Behind the hood of an underwater sludge crawler, a flexible lip has to wipe the floor, so that loosened sludge stays under the hood. One per machine, 60 a year, and a wear part.

Heights are from the floor. The hood's steel skirt ends at 15. Six M6 screws go into its rear face at a height of 25, 110 mm apart. A clamping strip, 20 tall and centred on the screws, presses the lip against the skirt. A welded floor plate juts out above, with its underside at 40. The hood is 622 wide, and the row of screws may be taken as its middle. The lip drags over concrete and stones at up to 6 m/min, forwards and backwards.

It must bend over stones and take abrasion, so I choose natural rubber, 10 thick. Water-jet cutting it from sheet needs no mould, which suits 60 a year and spares; a laser would char rubber this thick.

The lip is 35 tall. With its screws 10 below the top edge, it spans from the floor to 35, and leaves 5 under the plate above. The lowest 15 mm hang free below skirt and strip, and do the wiping; the upper 20 are clamped over the strip's full height.

A new lip only just touches the floor, and round holes would let it down by no more than 0.75, so it would soon wear clear of the floor and stop wiping. Each screw therefore sits in an upright slot, 7.5 wide and open to the top edge. With the screws loosened, the lip can be set down by up to 5 as it wears, with 15 still clamped. A closed slot with that travel would leave only 1.25 of rubber above it, which would tear.

A length of 590 puts 20 mm of rubber beyond the end screws and stays inside the hood's width. The six slots are 7.5 wide, enough to get the M6 screws through even when the soft sheet has stretched a little. The corners stay square, so the wiping edge is straight to its ends.

The model, in CadQuery:

```python
"""Scraper lip. The origin is the middle of the row of screws, 25 above the floor; +y is up, and z = 0 is the face against the skirt."""

import cadquery as cq

SCRAPER_L = 590
SCRAPER_H = 35
SCRAPER_T = 10
STRIP_H = 20
SCRAPER_SCREWS = [(k * 110 - 275, 0) for k in range(6)]


def open_slots(body, spots, d):
    """Upright slots cut in the body, from each spot out through the top edge, so that the worn lip can be set down."""
    return (
        body.pushPoints([(x, y + STRIP_H / 2) for x, y in spots])
        .slot2D(STRIP_H + d, d, 90)
        .cutBlind(SCRAPER_T)
    )


lip = (
    cq.Workplane("XY")
    .moveTo(0, STRIP_H / 2 - SCRAPER_H / 2)
    .rect(SCRAPER_L, SCRAPER_H)
    .extrude(SCRAPER_T)
)

result = open_slots(lip, SCRAPER_SCREWS, 7.5)
```
